Datum: the shoulder axis of a robot, and the arm's flat inner face; angles from the line up the arm.
- Job: limits the arm's swing. It rides on the arm and meets a fixed rubber-sleeved pin at each end of travel.
- Pins: centres at radius 107 mm, at 101.5° on one side and 161.5° on the other with the arm upright. Sleeves are polyurethane of 90 Shore A, 28 mm across on a 16 mm pin, and lie 4.5 to 20.5 mm from the arm's face.
- Free travel: 75° towards the first pin, 135° towards the second. Contact 3° later.
- Arm: two M12 threads, 24 mm deep and open behind, 11 mm either side of the line and 106 mm up. Socket head screws, 40 mm long; heads 18 mm across and 12 mm high.
- A fixed reducer flange fills radius 91.5 mm; the turret's face is 26 mm from the arm. At the stop's radius that face is only an ear round each pin, 42 mm wide.
- Drive torque at contact: 1,500 N·m.
- Workshop air; 500 a year.

At contact the force is 1,500 / 0.107 = 14 kN, so the stop is steel, cut by laser from 20 mm plate, and drilled and counterbored in a jig.

The angles fix its length. A 28 mm sleeve at radius 107 covers 7.5° to each side of its centre. That leaves 101.5 − 7.5 − 75 − 3 = 16° for half the stop, and the other pin gives the same. The ends are cut on radial lines, so they meet the sleeves squarely.

The sector runs from radius 95 to 119. It clears the reducer flange by 3.5 mm and puts the sleeve's centre in the middle of the end face. With 20 mm of thickness it covers 15.5 of the sleeve's 16 mm and stays 6 mm off the turret.

On plain holes the screw heads do not: they reach 32 mm from the arm, 6 mm past the face of the ears. At first touch the nearer head's centre is 32.2 mm from the radial line through the pin, which leaves 32.2 − 9 − 21 = 2.2 mm beside the ear. The sleeve gives more than that: 14 kN on the 15 × 15.5 mm that would then touch is 60 MPa, and polyurethane of this hardness yields so far at well under half of it. So there the heads strike the ears, and the stop has counterbores 20 mm across and 8 mm deep on the face away from the arm. The heads then end 12 + 12 = 24 mm from the arm, 2 mm short of the ears' face. Under them stay 12 mm of steel, with 8.6 mm between a counterbore and the end face and 1.6 mm at the inner edge. The 40 mm screws fill the arm's 24 mm of thread and stand 40 − 12 − 24 = 4 mm out behind.

If friction under the heads gave way, two M12 would carry the force and its 5 mm lever at up to about 100 MPa in shear. Corners have a 3 mm radius to spare the rubber.

CAD program (FreeCAD, mm):

```python
"""J2 stop. The shoulder axis is z and the line up the arm is y; z = 0 is the face away from the arm, and z = 20 lies on the arm."""

import math
import FreeCAD as App
import Part
from FreeCAD import Vector

CLEAR = {3: 3.4, 4: 4.5, 5: 5.5, 6: 6.6, 8: 9, 10: 11, 12: 13.5}  # ISO 273 medium
J2_STOP_RADIUS, J2_STOP_ANGLE = 107, 16
J2_STOP_PLATE = 20


def sin(angle):
    return math.sin(math.radians(angle))


def cos(angle):
    return math.cos(math.radians(angle))


J2_STOP_HOLES = [(-11, J2_STOP_RADIUS - 1), (11, J2_STOP_RADIUS - 1)]
J2_SECTOR = (J2_STOP_RADIUS, 90 - J2_STOP_ANGLE, 90 + J2_STOP_ANGLE)
J2_SECTOR_HOLES = [Part.makeCylinder(CLEAR[12] / 2, J2_STOP_PLATE + 2, Vector(x, y, -1)) for x, y in J2_STOP_HOLES]
J2_SECTOR_SEATS = [Part.makeCylinder(20 / 2, 8 + 1, Vector(x, y, -1)) for x, y in J2_STOP_HOLES]  # they keep the heads off the ears round the pins


def stop_blank(radius, start, end):
    """A steel sector on the arm, whose ends meet the buffers."""
    inner, outer, middle = radius - 12, radius + 12, (start + end) / 2
    a, b, c = [Vector(inner * cos(angle), inner * sin(angle), 0) for angle in (start, middle, end)]
    d, e, f = [Vector(outer * cos(angle), outer * sin(angle), 0) for angle in (start, middle, end)]
    wire = Part.Wire([
        Part.LineSegment(a, d).toShape(),
        Part.Arc(d, e, f).toShape(),
        Part.LineSegment(f, c).toShape(),
        Part.Arc(c, b, a).toShape(),
    ])
    blank = Part.Face(wire).extrude(Vector(0, 0, J2_STOP_PLATE))
    corners = [edge for edge in blank.Edges if edge.BoundBox.ZLength > J2_STOP_PLATE / 2]
    return blank.makeFillet(3, corners)


stop = stop_blank(*J2_SECTOR)
for tool in J2_SECTOR_HOLES + J2_SECTOR_SEATS:
    stop = stop.cut(tool)

result = stop
Part.show(result)
```
